Seal between a motor's housing and the connector hood on top of it, 3000 a year. Measured from the common centre, X across, Z along, in mm.
- Housing: a milled recess 62 x 82 with corners of 6, 1.55 deep. In its floor is an opening 40 x 48.
- Hood: its foot sits metal to metal on the housing round the recess. Its cavity is about 47.6 x 72 at the foot.
- An earth screw with an 8 mm washer stands on the recess's floor at X -12, Z 30, and must keep bare metal under it.
- Four M4 screws on a 71 square press the hood down.
- IP64 against coolant and oil, 100 °C for years. It is taken off now and then for service.

100 °C for years, with oil, is hard on nitrile, so the material is FKM sheet, cut with a steel-rule die.

The hood lands on metal, so the recess sets the squeeze: 2 mm of rubber goes down to 1.55 mm, 22 %, however hard the screws are pulled. The outside is 61 x 81 mm, which leaves 0.5 mm all round for the rubber to spread; the rest bulges into the window.

The window is 48 x 72 mm, as large as the hood's cavity. At Z 36 its edge passes the earth screw's washer, which ends at 34, with 2 mm to spare. The frame that remains is 6.5 mm wide at the sides and 4.5 mm at the ends, and lies under the hood's foot.

The part in build123d (millimetres):

```python
"""Hood gasket, drawn flat about the common centre: its length, the brief's Z, lies along Y here, and Z is its thickness."""

from functools import cache
from build123d import *

WALL = 5
FOOT = 84
HOOD_W = 56
HOOD_END_T = 6
GASKET_W = 61
GASKET_L = 81
GASKET_CORNER = 5.5
GASKET_WINDOW_CORNER = 3
HOOD_GASKET_T = 2
HOOD_ROOM_W = HOOD_W - 2 * WALL
HOOD_ROOM_END = FOOT / 2 - HOOD_END_T
GASKET_WINDOW = (HOOD_ROOM_W + 2, 2 * HOOD_ROOM_END)


@cache
def make_hood_gasket():
    with BuildPart() as gasket:
        with BuildSketch():
            RectangleRounded(GASKET_W, GASKET_L, GASKET_CORNER)
            RectangleRounded(*GASKET_WINDOW, GASKET_WINDOW_CORNER, mode=Mode.SUBTRACT)
        extrude(amount=HOOD_GASKET_T)
    return gasket.part


result = make_hood_gasket()
```
